Fumes and air drawn through a cloth cutter's bed leave its suction hopper by a short duct, which passes through the cabinet's back to the buyer's hose.

- Datum: the inner face of the hopper's rear wall. The duct may not stand into the hopper, where scrap would catch on it.
- The hopper wall is 1.5 mm sheet with a round hole of 148.2 mm.
- The cabinet's rear sheet, also 1.5 mm, has the same hole on the same level axis. Its outer face is 243 mm behind the datum.
- A flexible hose of 150 mm bore is pushed on from behind and clamped. It needs at least 40 mm of grip.
- Suction up to 1,000 Pa; the joint at the hopper must be airtight.
- Warm, smoky air with lint.
- 200 a year.

Two holes and a hose settle the outside: 148 mm slips through both sheets with 0.2 mm to spare and takes a 150 mm hose under a clamp.

The duct is a strip of 1.5 mm DC01, rolled round and seam welded. The seam is ground flush, outside to pass the two holes and inside to let lint by. It matches the thickness of both walls, so it can be welded to them without burning through, and it is powder coated with them. Suction decides nothing here: 0.001 MPa x 74 / 1.5 is a hoop stress of 0.05 MPa, and even a long tube of this section buckles only at 210,000 / (4 x 0.91) x (1.5 / 73.25)³ = 0.5 MPa, 500 times the suction.

The length is 295 mm. The front end lies flush with the hopper's inner face, and 52 mm stands out behind the cabinet for the hose. The bore is a plain 145 mm with no bead or step, so lint has nothing to hang on.

CAD program (CadQuery, mm):

```python
"""Exhaust duct, drawn upright: z = 0 is the hopper wall's inner face, and z runs level toward the back of the cabinet."""

import cadquery as cq

T = 1.5  # wall
DUCT_D = 148
DUCT_LENGTH = 295

result = (
    cq.Workplane("XY")
    .circle(DUCT_D / 2)
    .circle(DUCT_D / 2 - T)
    .extrude(DUCT_LENGTH)
)
```
